On the right of our robot's rear wheel, one plate has to carry a battery outside and half of an electronics tray above. One is made a year.

Datum is the rear axle and the wheel's mid-plane; x runs rearwards and z up. The plate's inner face stands at 44 mm, on spacers whose M4 screws pass at (-5, 53), (55, 53) and (47, 19). The battery adapter stands 15 mm outside the plate. Its M4 screws come from outside at (28, 3), (68, 3), (28, 33) and (68, 33). Battery and adapter weigh 0.74 kg, centred about 65 mm outside the plate. The tray's underside is at z 84. It has M4 threads at x -30, 40 and 158, all 58 mm from the mid-plane.

A safety-sling catch pulls the 10.5 kg robot up with 1,300 N, which is 124 m/s² or about 12.6 g. It must be possible to lift the tray off by itself.

In a catch the battery pulls with 0.74 x 124 = 92 N at a 65 mm lever, 6.0 N m. If only the 60 mm strip between the upper screws took it, 3 mm sheet would see 6,000 / (60 x 3² / 6) = 67 MPa. That is well inside what 5052-H32 stands, and this alloy bends without cracking.

So it is one laser-cut sheet with one bend. The skirt hangs beside the wheel, and its top turns outwards as a 22 mm flange at z 84, with an inner radius of 3 mm. The tray rests on it and is screwed from below through three 4.5 mm holes.

The adapter's screws need threads, so those four holes are 5.4 mm for clinch nuts. The three spacer holes are plain. The skirt is deep around the adapter and steps up behind it, where only the tray needs carrying.

The model, in FreeCAD:

```python
"""Right side plate. The origin lies on the rear axle's line, in the plate's inner face, 44 mm from the wheel's mid-plane; y runs outwards."""

import math
import FreeCAD as App
import Part
from FreeCAD import Vector

REAR_R = 65
CLEAR = {2: 2.4, 2.5: 2.9, 3: 3.4, 4: 4.5, 5: 5.5, 6: 6.6, 8: 8.4}
CLINCH_HOLE = 5.4
DECK_W = 50
DROPOUT_T = 4
DROPOUT_Y = DECK_W / 2 + DROPOUT_T
SPACER_L = 15
SIDE_BOLTS = [(-5, 53), (55, 53), (47, 19)]
SIDE_T, SIDE_BEND, SIDE_CORNER, SIDE_FLANGE, FLANGE_BOLT_Y, FLANGE_BOLT_X = 3, 3, 3, 22, 58, (-30, 40, 158)
SIDE_Y = DROPOUT_Y + SPACER_L
TRAY_T = 2
TRAY_TOP = 151
SIDE_TOP = TRAY_TOP - TRAY_T - REAR_R
SIDE_OUTLINE = [(-45, SIDE_TOP), (-45, 43), (-31, 43), (-31, -7), (80, -7), (98, 33), (160, 33), (205, 72), (205, SIDE_TOP)]
ADAPTER_X = (-2, 48)
ADAPTER_Z = 18
ADAPTER_BOLTS = (40, 30)
SIDES = (-1, 1)


def corners(size, at=(0, 0)):
    return [(at[0] + i * size[0] / 2, at[1] + j * size[1] / 2) for i in SIDES for j in SIDES]


ADAPTER_HOLES = [corners(ADAPTER_BOLTS, (x, ADAPTER_Z)) for x in ADAPTER_X]


def bent_sheet(front, rear, bottom):
    """An L-shaped section with a round bend, drawn out along x."""
    outer = SIDE_BEND + SIDE_T
    y, z = -outer, SIDE_TOP - outer  # the bend's centre

    def bend(radius):
        d = radius * math.sqrt(0.5)
        return Part.Arc(Vector(front, y + radius, z), Vector(front, y + d, z + d), Vector(front, y, z + radius)).toShape()

    def line(a, b):
        return Part.LineSegment(Vector(front, *a), Vector(front, *b)).toShape()

    section = Part.Wire([
        line((0, bottom), (0, z)),
        bend(outer),
        line((y, SIDE_TOP), (-SIDE_FLANGE, SIDE_TOP)),
        line((-SIDE_FLANGE, SIDE_TOP), (-SIDE_FLANGE, SIDE_TOP - SIDE_T)),
        line((-SIDE_FLANGE, SIDE_TOP - SIDE_T), (y, SIDE_TOP - SIDE_T)),
        bend(SIDE_BEND),
        line((-SIDE_T, z), (-SIDE_T, bottom)),
        line((-SIDE_T, bottom), (0, bottom)),
    ])
    return Part.Face(section).extrude(Vector(rear - front, 0, 0))


def side_plate(adapter_holes):
    """The left-hand form: a skirt whose top is bent outward to carry the tray."""
    front, rear = SIDE_OUTLINE[0][0], SIDE_OUTLINE[-1][0]
    points = [Vector(x, 0, z) for x, z in SIDE_OUTLINE]
    skirt = Part.Face(Part.makePolygon(points + points[:1])).extrude(Vector(0, -SIDE_FLANGE, 0))
    edges = [e for e in skirt.Edges if e.BoundBox.YLength > SIDE_FLANGE / 2 and e.CenterOfMass.z < SIDE_TOP - 1]
    skirt = skirt.makeFillet(SIDE_CORNER, edges)
    plate = bent_sheet(front, rear, min(z for x, z in SIDE_OUTLINE)).common(skirt)

    holes = [Part.makeCylinder(CLEAR[4] / 2, SIDE_T, Vector(x, 0, z), Vector(0, -1, 0)) for x, z in SIDE_BOLTS]
    holes += [Part.makeCylinder(CLINCH_HOLE / 2, SIDE_T, Vector(x, 0, z), Vector(0, -1, 0)) for x, z in adapter_holes]
    holes += [
        Part.makeCylinder(CLEAR[4] / 2, SIDE_T, Vector(x, SIDE_Y - FLANGE_BOLT_Y, SIDE_TOP), Vector(0, 0, -1))
        for x in FLANGE_BOLT_X
    ]
    return plate.cut(holes).removeSplitter()


result = side_plate(ADAPTER_HOLES[1]).mirror(Vector(0, 0, 0), Vector(0, 1, 0))
Part.show(result)
```
